Inside a robot arm, the leads of each large motor part at a pair of round sockets, and this part holds the pair off a flat surface so that a fitter can plug them by hand. The socket bodies are 16 and 9 mm across with collars of 18 and 11 mm, stand 8 mm out of their wall on the collar's side, and have barbs that catch behind a 2 mm wall; the surface takes two M4 screws 14 mm apart. Each arm holds three, which makes 1,200 a year, in a dry, closed space.

The sockets' barbs settle the thickness, so this is 2 mm steel sheet: DC01, laser-cut, bent once and zinc-plated. It needs no tool of its own.

The foot is 26 × 20 mm and the leg 46 mm high. The larger socket sits nearer the foot, at 19 mm, where a pull on its heavier lead has the shorter lever. The smaller one sits at 36 mm. At that spacing of 17 mm, the two collars keep 2.5 mm between them.

The holes are 0.2 mm larger than the socket bodies, so they snap in by hand. The two 4.5 mm screw holes lie 13 mm from the leg's outer face. The larger collar stays almost 6 mm above the screw heads.

CAD program (CadQuery, mm):

```python
"""Break bracket."""

import cadquery as cq

CLEAR = {3: 3.4, 4: 4.5, 5: 5.5, 6: 6.6, 8: 9, 10: 11, 12: 13.5}
SMALL_SOCKET = 9
LARGE_SOCKET = 16
SOCKET_PLAY = 0.2
BREAK_SOCKETS = [(LARGE_SOCKET, 19), (SMALL_SOCKET, 36)]
SHEET = 2
BEND = 2

width, foot, length = 26, 20, 46
bolts = [(-7, -13), (7, -13)]
outer = BEND + SHEET

piece = (
    cq.Workplane("YZ")
    .moveTo(-foot, 0)
    .lineTo(-outer, 0)
    .tangentArcPoint((0, outer), relative=False)
    .lineTo(0, length)
    .lineTo(-SHEET, length)
    .lineTo(-SHEET, outer)
    .tangentArcPoint((-outer, SHEET), relative=False)
    .lineTo(-foot, SHEET)
    .close()
    .extrude(width / 2, both=True)
)

piece = piece.cut(cq.Workplane("XY").pushPoints(bolts).circle(CLEAR[4] / 2).extrude(SHEET))
for d, z in BREAK_SOCKETS:
    piece = piece.cut(cq.Workplane("XZ").center(0, z).circle((d + SOCKET_PLAY) / 2).extrude(SHEET))

result = piece
```
